In the dry hull of an underwater vehicle, a power converter gives off 21 W through its 60 × 68 mm base, and this part must hold it and lead the heat to the hull's water-cooled end flange. The flange's inner face is a ring from 140 to 167 mm across, with two M4 threads 26 mm to either side of the centre line and 69.5 from the hull's axis; the converter has four M4 screws on 24 × 58 mm, the longer way along the hull, stands 20 high toward the axis and must stay 40 mm from it. The hull's bore is 165 mm, the screws are reached from the end away from the flange, and 40 parts are needed a year.

Heat needs metal section and a flat joint at each end, so this is a length of 63.5 × 12.7 bar in 6061-T6. With its inner face 61.5 from the axis, the converter stays 41.5 off and the bar's outer corners clear the bore by nearly 2 mm.

It is 82 long, to carry the whole base. Its end butts on the flange's ring and is faced after sawing, since the joint must lie flat; paste fills what is left.

The two flange screws need a way in past the bar. I mill a rebate 9 deep along each outer edge, from 19 mm off the middle, and leave an 8 mm foot for the heads to bear on. A core 38 wide keeps its full thickness.

That leaves 577 mm² of section. With the heat entering 46 mm from the flange on average, the far end runs 21 × 0.046 ÷ (167 × 0.000577) = 10 K over the end at the flange.

CAD program (build123d, mm):

```python
"""Heat bar. Its end y = 0 butts on the rear flange, and a converter lies on its face z = 0, both with thermal paste."""

from build123d import *

SIDES = (-1, 1)  # port, starboard
CLEAR = {2: 2.4, 2.2: 2.5, 2.5: 2.9, 3: 3.4, 4: 4.5, 5: 5.5, 6: 6.6}  # clearance holes
BAR_W = 63.5
BAR_T = 12.7
BAR_L = 82
BAR_FOOT = 8
BAR_SCREW = (26, 8)
BAR_REBATE = (19, 9, 3.5)
CONVERTER_Y = 46
CONVERTER_HOLES = (24, 58)
Y = Vector(0, 1, 0)


def at(origin, z, x=None):
    """A place whose own z points along z."""
    return Plane(origin, x_dir=x, z_dir=z).location


def section(points):
    """A half section through (radius, z) points, to be revolved about z."""
    with BuildSketch(Plane.XZ) as half:
        Polygon(*points, align=None)
    return half.sketch


def bore(place, d, depth, point=False):
    """A blind hole down from a place, flat or with a drill's point, as a solid to subtract."""
    tip = depth + 0.3 * d * point
    return place * Solid.revolve(section([(0, 1), (0, -tip), (d / 2, -depth), (d / 2, 1)]).face(), 360, Axis.Z)


rebate_x, rebate_depth, corner = BAR_REBATE
with BuildPart() as bar:
    Box(BAR_W, BAR_L, BAR_T, align=(Align.CENTER, Align.MIN, Align.MIN))
    with BuildSketch(Plane.XY.offset(BAR_T)):  # the screws' heads and the key lie in these rebates
        with Locations((0, BAR_FOOT + BAR_L / 2 + corner)), GridLocations(2 * rebate_x + BAR_W, 0, 2, 1):
            RectangleRounded(BAR_W, BAR_L + 2 * corner, corner)
    extrude(amount=-rebate_depth, mode=Mode.SUBTRACT)
    add([bore(at((side * BAR_SCREW[0], 0, BAR_SCREW[1]), -Y), CLEAR[4], BAR_FOOT) for side in SIDES], mode=Mode.SUBTRACT)
    with Locations((0, CONVERTER_Y)), GridLocations(*CONVERTER_HOLES, 2, 2):
        Hole(2)

result = bar.part
```
